A lithium-polymer pack, 51 x 60 x 12.6 mm and 85 g, lies in the metal bay of a small indoor robot. We need a pad to go under it and another over it, so that it neither rattles nor slides when the robot hits a wall at about 100 m/s².

Floor and lid are 14.45 mm apart. The bay gives 58.5 mm across and 63.6 mm along. The pack may swell by 10% of its thickness as it ages and must not be crushed. The lid has to lift off for service without pulling the pack with it. Quantity: 2,000 a year.

Pack and bay leave 14.45 − 12.6 = 1.85 mm for two pads and the swelling. Pads of 1 mm would already be too thick together. At 0.5 mm each they leave 0.85 mm of air, and 10% of swelling is 1.26 mm, so the foam has to give the last 0.41 mm, which a soft foam can.

I cut them with a steel-rule die from foam tape that sticks on both faces. A crash puts 0.085 × 100 = 8.5 N on about 3,000 mm² of adhesive, which is very little. The upper pad keeps its top liner, so the lid comes away clean.

At 52 x 61 mm the pad reaches 0.5 mm past the pack on every side, which allows for a slightly crooked placing. The corners are rounded at 1.5 mm.

The part in FreeCAD (millimetres):

```python
"""Battery pad."""

import FreeCAD as App
import Part
from FreeCAD import Vector

PAD_CORNER_R = 1.5
BATTERY_PAD = (52, 61, 0.5)  # foam under and over the pack; with the air above, it has room to swell by 11%

pad = Part.makeBox(*BATTERY_PAD, Vector(-BATTERY_PAD[0] / 2, -BATTERY_PAD[1] / 2, 0))
corners = [e for e in pad.Edges if e.BoundBox.ZLength > BATTERY_PAD[2] / 2]
pad = pad.makeFillet(PAD_CORNER_R, corners)

result = pad
Part.show(result)
```
